The drivers, fuses and computer of a street sweeper, sixteen bought boxes of together about 8.4 kg, need one upright mounting surface behind the nose, 200 a year. It is held against two 30 mm cross tubes by four M6 screws, 770 mm apart across and 494 mm in height, and may not stand above the upper tube or wider than 920 mm. Each box has two ears for M4 screws, the largest is 220 × 150 mm, a circuit board sits on six supports in an 80 × 100 mm grid under a cover on four supports 224 × 90 mm apart, and a bundle of sensor leads must pass through a 44 mm grommet; the machine shakes on paving, and the air is damp.

With the boxes fixed from one side only, nobody can hold a nut behind the sheet once it is in the machine. So the 32 ear holes are 6 mm, for M4 rivet nuts, and the supports of board and cover are pressed into holes of 4.2 and 7.1 mm.

The sheet is 2 mm S235, 850 mm wide and 522 mm high. It weighs 7.2 kg, and each M6 screw carries only about 40 N at rest. It ends 13 mm above the upper screws, just below the tube's top.

Laser cutting puts all the large holes in place in one pass, and a change of supplier for a box means only a new cutting file. The supports' holes are drilled in a jig. Both edges are then folded on a press brake. Zinc plating suits the damp.

The sheet's upper and lower edges are folded 15 mm toward the boxes, because a flat sheet is too soft for rough paving. Taken as a beam of 770 mm between the screws, with its own 7 kg and the boxes' 8.4 kg spread over it, a flat one swings at about 5 Hz, and a jolt of 1 g bows its middle by 11 mm. With the folds, about 3.4 mm is left: 1 mm along the folds between the screws, and 2.4 mm in the sheet between the folds. It then swings at between 9 and 10 Hz. It may still drum, and that has to be tested with the boxes on.

The battery's two leads, which come down from isolator and bus bar, pass only about 2 mm from the lower fold's edge, and could chafe there. The designer of the leads is asked to bring both 8 mm farther out from the sheet.

The model, in OpenSCAD:

```openscad
// Panel. x runs across from its middle, z up from the road; its face on the tubes is at y = 0.

$fn = 96;
eps = 0.1;

SIDES = [1, -1];
CLEAR = 6.6;  // clearance hole for M6, ISO 273 medium
RIVET_HOLE = 6;
EAVE = 1254;  // top of the frame
TUBE = 30;
WAIST_Z = 715;
BEARER_TOP = WAIST_Z + 1.5 * TUBE;
PANEL_T = 2;
// of the upper and lower edges, which stiffen the sheet: depth over all and inner radius
PANEL_FOLD = 15;
FOLD_R = 2;
PANEL_HALF = 425;
PANEL_SCREW_X = 385;
BOARD_AT = [15, 1135];
BOARD_HOLES = [for (x = [-80, 0, 80], y = [-50, 50]) [x, y]];
UNITS = [  // width, and the places [x, z] on the panel
    [220, [[-255, 1135]]],  // Computer
    [90, [[200, 1135]]],  // Router
    [45, [[340, 1135]]],  // Safety relay
    [56, [[350, 975], [-350, 975], [255, 975], [-255, 975]]],  // Brush driver
    [100, [[135, 975]]],  // Roller driver
    [80, [[5, 975], [-135, 975]]],  // Converter
    [180, [[270, 830]]],  // Traction controller
    [120, [[65, 830]]],  // Bus bar
    [60, [[-80, 830]]],  // Contactor
    [80, [[-200, 830]]],  // Main fuse
    [60, [[-200, 775]]],  // Control fuse
    [70, [[-325, 830]]],  // Isolator
];
UNIT_EAR = 9;
PANEL_WAY = [-65, 1025];
CASE_SCREWS = [112, 45];

TOP_TUBE_Z = EAVE - TUBE / 2;
PANEL_SCREWS = [for (s = SIDES, z = [BEARER_TOP - TUBE / 2, TOP_TUBE_Z]) [s * PANEL_SCREW_X, z]];
UNIT_SCREWS = [for (unit = UNITS, place = unit[1], s = SIDES)
    [place[0] + s * (unit[0] / 2 + UNIT_EAR / 2 + 1), place[1]]];
BOARD_SCREWS = [for (p = BOARD_HOLES) BOARD_AT + p];
CASE_POSTS = [for (i = SIDES, j = SIDES) BOARD_AT + [i * CASE_SCREWS[0], j * CASE_SCREWS[1]]];
CASE_POST_D = 7.1;
PANEL_H = EAVE - 2 - BEARER_TOP + TUBE;
PANEL_MIDDLE = (EAVE - 2 + BEARER_TOP - TUBE) / 2;

module oblong(w, h, r, centre = [0, 0]) {
    translate(centre)
        offset(r = r)
            square([w - 2 * r, h - 2 * r], center = true);
}

// Holes through the sheet, at places [x, z].
module holes(spots, d) {
    for (p = spots)
        translate([p[0], PANEL_T + eps, p[1]])
            rotate([90, 0, 0])
                cylinder(d = d, h = PANEL_T + 2 * eps);
}

// The folded sheet in section, open toward the boxes.
module channel() {
    difference() {
        oblong(2 * PANEL_FOLD, PANEL_H, FOLD_R + PANEL_T, [PANEL_FOLD, PANEL_MIDDLE]);
        oblong(2 * PANEL_FOLD, PANEL_H - 2 * PANEL_T, FOLD_R, [PANEL_FOLD + PANEL_T, PANEL_MIDDLE]);
    }
}

module panel() {
    difference() {
        // A channel; the upright slab trims its ends and folds, and rounds the folds' corners.
        intersection() {
            rotate([90, 0, 90])
                linear_extrude(2 * PANEL_HALF + 2, center = true)  // runs past the ends, which are trimmed
                    channel();
            linear_extrude(EAVE)
                oblong(2 * PANEL_HALF, 2 * PANEL_FOLD, 10);
        }
        holes([PANEL_WAY], 44);
        holes(PANEL_SCREWS, CLEAR);
        holes(UNIT_SCREWS, RIVET_HOLE);
        holes(CASE_POSTS, CASE_POST_D);
        holes(BOARD_SCREWS, 4.2);
    }
}

panel();
```
